The housing of a cross trainer is two side shells, which leave a gap 101 mm wide down the rear. This part closes it, from 65 mm above the floor, where the base beam lies, up to a head cover at 1,107 mm. Behind the gap stands an 80 mm square post with 6 mm walls; its rear face is the datum. At heights of 380 and 940 mm that face has 4.5 mm holes, through which 4.2 x 16 tapping screws come from inside the post. A bracket 80 mm wide reaches 75 mm behind the datum, up to a height of 160 mm, and a moulded boot crosses the beam 172 mm behind the datum. The cover faces the user, so no screws should show, and it meets sweat and the odd kick. 2,000 a year.

This is a long, visible cover, so it is one ABS moulding with 3 mm walls, thinning to 2.2 mm on its slope. It is 100 mm wide, which leaves 0.5 mm to each shell.

Above 237 mm it runs straight, with its outer face 15 mm behind the post. Its sides are 20 mm deep, so they lap 5 mm past the post's rear face and hide the gap from an angle. Below 237 mm it slopes back, because the bracket is in the way. At the bracket's top the inner face is still 5.4 mm clear, measured square to the slope. The foot of the slope ends 171 mm behind the post, just short of the boot, and 1 mm above the beam.

The screws come from inside the post, so the face stays unbroken. Two 9 mm bosses, 12 mm tall, reach from the cover to the post and have 3.4 mm pilot holes. A 16 mm screw bites 10 mm into them after the post's wall. The rear corners are rounded to 6 mm, and the sides lean in slightly to leave the mould.

The model, in FreeCAD:

```python
"""Spine cover.

Y is the height above the floor and Z points to the rear; the post's rear face lies at Z = 55.
The constants count forward instead, so there that face is at -55.
"""

import math

import FreeCAD as App
import Part
from FreeCAD import Vector

BASE_Z = 45
BASE_H = 40
BASE_TOP = BASE_Z + BASE_H / 2
POST_W = 80
POST_Y = -15
POST_REAR = POST_Y - POST_W / 2
SPINE_W, SPINE_Y, SPINE_DEPTH, KNEE_Z, NOSE_Y, HEAD_Z = 100, -70, 20, 237, -226, 1107
SPINE_SCREWS = (380, 940)

SPINE_LINE = [(BASE_TOP + 1, NOSE_Y), (KNEE_Z, SPINE_Y), (HEAD_Z - 1, SPINE_Y)]


def spine_section(inset, z, y):
    w = SPINE_W / 2 - inset
    r = 6 - inset
    # the sides lean inward by 0.5 toward the rear
    lean = math.atan2(0.5, SPINE_DEPTH - inset)
    cx = w - 0.5 - r * math.tan((math.pi / 2 - lean) / 2)
    cy = -inset - r
    angles = (lean, (lean + math.pi / 2) / 2, math.pi / 2)
    corner = [(cx + r * math.cos(a), cy + r * math.sin(a)) for a in angles]

    right = [Vector(px, z, py - y) for px, py in [(w, -SPINE_DEPTH)] + corner]
    left = [Vector(-p.x, p.y, p.z) for p in right]
    curves = [
        Part.LineSegment(left[0], right[0]),
        Part.LineSegment(right[0], right[1]),
        Part.Arc(right[1], right[2], right[3]),
        Part.LineSegment(right[3], left[3]),
        Part.Arc(left[3], left[2], left[1]),
        Part.LineSegment(left[1], left[0]),
    ]
    return Part.Wire([c.toShape() for c in curves])


def spine_body(inset):
    sections = [spine_section(inset, z, y) for z, y in SPINE_LINE]
    return Part.makeLoft(sections, True, True)


# bosses that widen toward the cover
peg_h = -SPINE_Y - 2 + POST_REAR
peg_r = 9 / 2
pegs = [
    Part.makeCone(peg_r, peg_r + peg_h * math.tan(math.radians(1)), peg_h, Vector(0, z, -POST_REAR))
    for z in SPINE_SCREWS
]
holes = [Part.makeCylinder(3.4 / 2, -SPINE_Y - 3, Vector(0, z, 0)) for z in SPINE_SCREWS]

result = spine_body(0).cut(spine_body(3)).fuse(pegs).cut(holes).removeSplitter()
Part.show(result)
```
